- Closes a window in each side wall of a laboratory sampler, so that the user can watch the needle but not reach it.
- The window is 100 mm long and 96 mm high, with corners of 4 mm radius, in a painted plastic wall 3 mm thick. Datum: the window's centre, on the wall's flat inner face.
- On one side a clip for a thin tube starts 55 mm above the datum. The tube itself crosses the window inside, so nothing may stand more than 2.5 mm inward from the wall.
- The window's outer edge is rounded and stays in view; no fastener may show there.
- Indoor use, splashes of water and buffer, light touches by hand.
- One size for both sides; 2,000 a year.

A flat, clear sheet behind the wall does the whole job, so the pane is laser-cut from acrylic. The laser leaves a clean edge and needs no tool.

It measures 110 x 106 mm, 5 mm more than the window on every side. That lap is the glue face, hidden behind the wall. The upper edge comes 53 mm above the window's centre and stays 2 mm below the tube clip.

The thickness is 2 mm. A 3 mm sheet would break the 2.5 mm limit and come into the tube's way. The corners have a radius of 6 mm. The outline is symmetrical and has no holes, so the same pane fits left and right, either way round.

The part in FreeCAD (millimetres):

```python
"""Side pane."""

import FreeCAD as App
import Part
from FreeCAD import Vector

WINDOW_Y, WINDOW_Z, PANE, PANE_LAP = (53, 153), (201, 297), 2, 5

width = WINDOW_Y[1] - WINDOW_Y[0] + 2 * PANE_LAP
height = WINDOW_Z[1] - WINDOW_Z[0] + 2 * PANE_LAP

pane = Part.makeBox(width, height, PANE, Vector(-width / 2, -height / 2, 0))
corners = [e for e in pane.Edges if abs(e.CenterOfMass.z - PANE / 2) < 1e-6]
pane = pane.makeFillet(6, corners)

result = pane
Part.show(result)
```
